- This plate closes a folding propeller's hub from above and holds the upper ends of its two pivot pins.
- Datum: its underside, z = 0, on the rotor's axis; pivots on x.
- Pins: 7 mm, at x = ±23.25, reaching z = 1.9, each tapped M4 from above.
- Pivot screws: M4, heads 7 mm across and 2.8 mm high, each on a disc spring of 8 mm that presses with 210 N and goes flat after 0.05 mm more.
- Blade roots: 17.6 mm wide; their 15.5 mm washers bear on the underside.
- Four pegs, 2.7 mm across, at (±12.4, ±6), reach z = 1.2. They only back the pins against side loads.
- Below it, M3 screws at (±7.5, 0) and (0, ±10), with 5.5 mm heads, must go in and out with this plate in place.
- Each blade pulls outward with 1,500 N, half of it on this plate, and lifts with 55 N, about 0.2 m out.
- Outdoors, wet with chemicals; 5,000 a year.

The plate is a tie between two pins, opened up for a screwdriver. It is 18 mm wide and 3.5 mm thick. Two 6 mm holes and a nick in each long side let the M3 screws pass with their heads. The nicks leave 11 mm at the middle, about 38 mm² after the bevel, so 750 N makes 20 MPa; bending from the lift comes on top and is to be tested.

Over each pivot the plate rises in a cone to 5.5 mm. The cone holds a pocket 8.2 mm across, which centres the disc spring and leaves 1.35 mm of metal above the pin's seat. If lift pries the plate up, the spring is flat after 0.05 mm and the screw holds it.

The pin seats are 7 mm across and 2.2 mm deep and locate the plate. The peg holes are 2.8 mm, loose by 0.1 mm, so they don't fight the pins.

7075-T6 is milled from above for outline and cones, then turned over for the seats, and anodised.

The part in OpenSCAD (millimetres):

```openscad
// Upper hub plate.

$fn = 96;

M4_CLEARANCE = 4.5;
LEAD_IN = 0.3;
PIVOT_X = 23.25;
HUB_R = 9;
POST_X = 12.4;
PEG_D = 2.8;
PEG_Y = 6;
PEG_SEAT = 1.5;
HUB_SCREW_X = 7.5;
DRIVER_HOLE_D = 6;
UPPER_T = 3.5;
UPPER_BEVEL = 0.9;
CONE_H = 5.5;
CONE_SEAT = 3.55;
CONE_BORE = 8.2;
NICK_R = 7;
NICK_Y = 12.5;
NICK_FILLET = 2;
PIN_D = 7;
PIN_SEAT = 2.2;
PIVOTS = [[PIVOT_X, 0], [-PIVOT_X, 0]];
PEGS = [for (side = [-1, 1], end = [-1, 1]) [side * POST_X, end * PEG_Y]];
eps = 0.01;

// Centre of the round between a nick and the plate's straight side
fillet_y = HUB_R - NICK_FILLET;
fillet_x = sqrt(pow(NICK_R + NICK_FILLET, 2) - pow(NICK_Y - fillet_y, 2));
foot_r = HUB_R - UPPER_BEVEL;

module bevelled_disc(r) {
    cylinder(r = r, h = UPPER_T - UPPER_BEVEL);
    translate([0, 0, UPPER_T - UPPER_BEVEL])
        cylinder(r1 = r, r2 = r - UPPER_BEVEL, h = UPPER_BEVEL);
}

module nick() {
    translate([0, 0, -eps])
        cylinder(r = NICK_R, h = UPPER_T + 2 * eps);
    translate([0, 0, UPPER_T - UPPER_BEVEL])
        cylinder(r1 = NICK_R, r2 = NICK_R + UPPER_BEVEL + eps, h = UPPER_BEVEL + eps);
}

// Nicked on both sides, so that a driver reaches the screws below.
module upper_plate() {
    for (side = [-1, 1])
        hull() {
            translate([side * PIVOT_X, 0, 0])
                bevelled_disc(HUB_R);
            for (end = [-1, 1])
                translate([side * fillet_x, end * fillet_y, 0])
                    bevelled_disc(NICK_FILLET);
        }

    // The waist meets the rounds on the lines between the arc centres
    difference() {
        linear_extrude(UPPER_T)
            polygon([
                [fillet_x, fillet_y], [0, NICK_Y], [-fillet_x, fillet_y],
                [-fillet_x, -fillet_y], [0, -NICK_Y], [fillet_x, -fillet_y]
            ]);
        for (end = [-1, 1])
            translate([0, end * NICK_Y, 0])
                nick();
    }
}

// Blind hole from below, with a lead-in
module seat(d, depth) {
    translate([0, 0, -eps]) {
        cylinder(d = d, h = depth + eps);
        cylinder(r1 = d / 2 + LEAD_IN + eps, r2 = d / 2 - 0.5, h = LEAD_IN + 0.5 + eps);
    }
}

difference() {
    union() {
        upper_plate();
        for (p = PIVOTS)
            translate([p[0], p[1], UPPER_T])
                cylinder(r1 = foot_r, r2 = foot_r - (CONE_H - UPPER_T), h = CONE_H - UPPER_T);
    }

    for (p = PIVOTS)
        translate(p) {
            translate([0, 0, -eps])
                cylinder(d = M4_CLEARANCE, h = CONE_H + 2 * eps);
            translate([0, 0, CONE_SEAT])
                cylinder(d = CONE_BORE, h = CONE_H - CONE_SEAT + eps);
            seat(PIN_D, PIN_SEAT);
        }

    for (p = PEGS)
        translate(p)
            seat(PEG_D, PEG_SEAT);

    for (side = [-1, 1])
        translate([side * HUB_SCREW_X, 0, -eps])
            cylinder(d = DRIVER_HOLE_D, h = UPPER_T + 2 * eps);
}
```
